Ten identical springs open the hinges of a robot hand after its tendons have curled them; that makes 2,000 a year.

- The spring sits round a 2.5 mm pin, in a pocket 7.2 mm wide and 3.1 mm in radius.
- One leg goes into each link, in a 1 mm hole 10.8 mm deep. Both holes lie 2.5 mm behind the pin's axis and 6 mm apart along it. In the open hinge one runs straight outward; the other runs inward, leaning 8° toward the palm side.
- Hinges bend by up to 90°, which winds the spring tighter.
- On the open stop it must beat a finger's own weight, about 9 N mm, with a good margin.
- Fully bent it may take no more than 55 N mm from the drive, and it must not take a set.
- Dry indoor use.

Two torques frame this spring: well over 9 N mm open and under 55 N mm after another 90°. That calls for a soft spring wound up beforehand.

Music wire of 0.7 mm, coiled 7.87 times at 5.1 mm mean diameter, gives 206,000 × 0.7⁴ / (10.8 × 5.1 × 7.87) = 114 N mm a turn. Wound up 55° at assembly it holds the open hinge with 17 N mm. At 90° of bend it gives 114 × 145 / 360 = 46 N mm, and the wire sees 32 × 46 / (π × 0.7³) = 1,370 MPa. I take 1,800 MPa as the limit for no set.

Closing shrinks the coil to about 4.1 mm inside, still clear of the pin. The coils are pitched at 0.76 mm, which leaves room for all 145° of winding within the same length. Both legs are straight and 10 mm long, so they push into plain drilled holes.

The model is the free shape, the one to coil. In the open hinge the coil runs through 2,888° at 5 mm mean diameter, but a spring made like that would hold the finger open with nothing instead of 17 N mm. So it is coiled 55° short: 2,888 − 55 = 2,833°, or 7.87 turns, at 5 × 2,888 / 2,833 = 5.1 mm mean diameter. With the inner leg in its hole, the free outer leg then leans 55° from straight outward toward the back of the hand.

The model, in build123d:

```python
"""Return spring in its free shape, as it is coiled: 55° short of the shape that it takes in an open hinge."""

from build123d import *

WIRE_D, COIL_R, COILS, COIL_LEAD, LEG_L = 0.7, 2.5, 8, 6, 10  # radius and coils as in an open hinge
LEG_LEAN, PRELOAD = 8, 55  # how far the inner leg leans toward the palm, and how far the spring is wound up in an open hinge


def point(frame, x=0, y=0, z=0):
    return (frame * Pos(x, y, z)).position


def leg_place(side):
    """Where a leg leaves the coil of its spring; z runs out along the leg."""
    lean, way = (0, 0) if side > 0 else (-LEG_LEAN, 180)
    return Rot(X=lean) * Pos(side * COIL_LEAD / 2, COIL_R) * Rot(Y=way)


def winding(bend=0):
    """The angle, mean radius and pitch of a spring's coil in a hinge that is bent so far."""
    opened = 360 * COILS + LEG_LEAN
    return opened + bend, COIL_R * opened / (opened + bend), COIL_LEAD * 360 / (opened + bend)


bend = -PRELOAD  # where the spring would come to rest

angle, radius, pitch = winding(bend)
inner, outer = (turn * leg_place(side) * Pos(0, radius - COIL_R) for turn, side in ((Location(), -1), (Rot(X=bend), 1)))
end = Vector(-COIL_LEAD / 2, 0, 0)
coil = Plane(end, x_dir=inner.position - end, z_dir=(1, 0, 0))
with BuildPart() as spring:
    with BuildLine() as wire:
        Line(point(inner, z=LEG_L), inner.position)
        add(coil * Helix(pitch, COIL_LEAD, radius, mode=Mode.PRIVATE))
        Line(outer.position, point(outer, z=LEG_L))
    with BuildSketch(Plane(inner).offset(LEG_L)):
        Circle(WIRE_D / 2)
    sweep(path=wire.wire())

result = spring.part
```
